- Covers the mains and low-voltage screw terminals of two power supplies side by side, so an open bay has no mains metal within reach.
- Datum: the bay's floor, supply A's terminal end and A's centreline. Both supplies stand on 4 mm plates.
- A is 124 wide and 41 high; B is 115 wide and 30 high, centred 139 to the side, its end 5 further back.
- Each case starts 17 behind its end; its base, 1.5 thick, runs on to the end. In front lie nine terminals at 9.5 pitch, with barriers 25 high.
- Plate ears, 20 wide and 4 thick, run out 25 and 114 to the side.
- Floor threads: M4, 7.5 ahead of A's end, 41 and 137 to the side.
- In front, a cable anchor's rounded tip comes to 3.5 ahead of A's end, 71 to the side and 40 to 48 above the floor.
- One 7 mm mains cord enters above B's first two terminals. Four wires of 3 to 4 mm leave A (4 mm at terminals 1, 4 and 5, 3 mm at 7); one of 3 and one of 7 leave B (at terminals 3 and 7). On both, terminals count in the direction from A to B.
- 60 yearly.

Mains comes in once and is linked across to the other supply, so one cover spans both strips and the links stay inside it. I print it in flame-retardant ABS, 232 mm long and 42.5 mm high, with 2.5 mm walls.

The supplies' cases form most of its rear wall. The cover is cut round them with 0.3 mm of play. Its roof ends close against A, which is taller, and reaches 2.5 mm over B, so no finger gets between. Notches 4.3 mm high bridge the ears of the plates.

The roof stands 11 mm above the terminal barriers, room for wires to bend. A 12 mm hole takes the cord's grip. Each outgoing wire has its own slot in the roof, 0.5 mm wider than the wire.

Two full-height columns in front carry long M4 screws to the floor. The part prints on its roof, with nothing overhanging but two short bridges, 3.5 and 7.5 mm, where the wall above B crosses the ends of B's slots.

The model, in CadQuery:

```python
"""Terminal cover, roof up, with the bay's floor at z = 0. Supply A is SUPPLY_48 and B is SUPPLY_12.

It is drawn with A's terminal end at x = 65.5 and A's centreline at y = -71; the last turn brings them to y = -65.5 and x = -71.
"""

import cadquery as cq

CLEARANCE = {3: 3.4, 4: 4.5, 5: 5.5, 6: 6.6, 8: 9, 10: 11, 12.7: 13.5}
SUPPLY_48, SUPPLY_48_AT = (225, 124, 41), (178, -71)
SUPPLY_12, SUPPLY_12_AT = (215, 115, 30), (178, 68)
SUPPLY_EARS = [(-120, 25), (120, 25)]
SUPPLY_PLATE_T = 4
STRIP, STRIP_PITCH, STRIP_SETBACK = (15, 87, 17), 9.5, 17  # the nine screw terminals, and from the supply's end to its case
SHIELD_X, SHIELD_Y, SHIELD_H, SHIELD_WALL, SHIELD_SCREWS = (62.5, 90), (-117.5, 114.5), 42.5, 2.5, [(58, -30), (58, 66)]  # the cover over both strips
SHIELD_GROMMET_D = 12
SHIELD_WIRES = ({0: 4, 3: 4, 4: 4, 6: 3}, {2: 3, 6: 7})
LOW = (True, True, False)


def supply_plate_screws():
    plates = ((SUPPLY_48_AT, 1), (SUPPLY_12_AT, -1))  # the second plate is turned by 180 degrees
    return [(at[0] + turn * x, at[1] + turn * y) for at, turn in plates for x, y in SUPPLY_EARS]


def terminal(size, at, k):
    return at[0] - size[0] / 2 + STRIP_SETBACK - STRIP[0] / 2, at[1] + STRIP_PITCH * (k - 4)


SUPPLIES = ((SUPPLY_48, SUPPLY_48_AT), (SUPPLY_12, SUPPLY_12_AT))
SHIELD_INLET = terminal(*SUPPLIES[1], 0.5)  # over live and neutral

(front, back), (near, far), gap = SHIELD_X, SHIELD_Y, 0.3
middle = ((front + back) / 2, (near + far) / 2, 0)
roof = cq.Workplane("XY", origin=(0, 0, SHIELD_H))

part = (
    cq.Workplane("XY", origin=middle)
    .box(back - front, far - near, SHIELD_H, centered=LOW)
    .union(
        cq.Workplane("XY")
        .pushPoints([(x + 3, y) for x, y in SHIELD_SCREWS])
        .slot2D(6 + 11, 11)
        .extrude(SHIELD_H)
    )
    .cut(
        cq.Workplane("XY", origin=middle)
        .box(back - front - 2 * SHIELD_WALL, far - near - 2 * SHIELD_WALL, SHIELD_H - SHIELD_WALL, centered=LOW)
    )
)

for (size, at), wires in zip(SUPPLIES, SHIELD_WIRES):
    length, width, height = size
    supply = cq.Workplane("XY", origin=(*at, 0))
    part = part.cut(supply.box(length + 2 * gap, width + 2 * gap, SUPPLY_PLATE_T + 1.5 + gap, centered=LOW))
    part = part.cut(
        supply.box(length - 2 * (STRIP_SETBACK - gap), width + 2 * gap, SUPPLY_PLATE_T + height + gap, centered=LOW, combine=False)
    )
    for k, d in wires.items():
        x, y = terminal(size, at, k)
        part = part.cut(roof.pushPoints([(x + 10, y)]).slot2D(20 + d + 0.5, d + 0.5).extrude(-SHIELD_WALL, combine=False))

part = (
    part.cut(
        cq.Workplane("XY")
        .pushPoints(supply_plate_screws())
        .box(20, 20 + 2 * gap, SUPPLY_PLATE_T + gap, centered=LOW)  # bridges the supply plates' ears
    )
    .cut(roof.pushPoints([SHIELD_INLET]).circle(SHIELD_GROMMET_D / 2).extrude(-SHIELD_WALL, combine=False))
    .cut(roof.pushPoints(SHIELD_SCREWS).circle(CLEARANCE[4] / 2).extrude(-SHIELD_H, combine=False))
)

result = part.rotate((0, 0, 0), (0, 0, 1), -90)  # its length lies along x, as on the printer's bed
```
